Bare circuit-board panels sometimes cling to the suction cups of a gripper, and an air cylinder then pushes them off through this pad with up to 52 N, without marking the copper. The cylinder's 6 mm rod points down and ends in an M5 thread with a thin lock nut; below the nut 10 mm of thread is left. The nut's underside rests 37 mm above the lips of the free cups, which can give by 10 mm, and the stroke is 30 mm. The rod can turn, and below the nut nothing else of the gripper comes within 31 mm of its axis; 1,200 pads a year.

Height comes first. The stroke leaves the nut 7 mm short of the free cups' lips, so the pad must be thicker than that to push a panel clear. At 12 it goes 5 mm beyond them. At rest, with the cups pressed in by 10, it still stays 15 above the panel.

It is 22 square with 2 mm corners. Turning with the rod, it sweeps a radius of about 15, well inside the 31 available. The 52 N spread over some 460 mm² is 0.1 MPa, which is gentle on copper.

Acrylic is softer than the copper and cheap to cut from sheet by laser. The M5 hole is drilled and tapped right through in a jig. The rod fills 10 of its 12 mm, so its steel end stays 2 mm behind the face, and the lock nut keeps the pad from working loose.

The part in CadQuery (millimetres):

```python
"""Pusher pad. z = 0 is the face that pushes the panel; the lock nut's underside bears on the top, at z = 12."""

import cadquery as cq

PAD_SIDE = 22
PAD_HEIGHT = 12
PAD_THREAD = 5

result = (
    cq.Workplane("XY")
    .box(PAD_SIDE, PAD_SIDE, PAD_HEIGHT, centered=(True, True, False))
    .edges("|Z")
    .fillet(2)
    .faces(">Z")
    .workplane(origin=(0, 0, PAD_HEIGHT))
    .hole(PAD_THREAD)
)
```
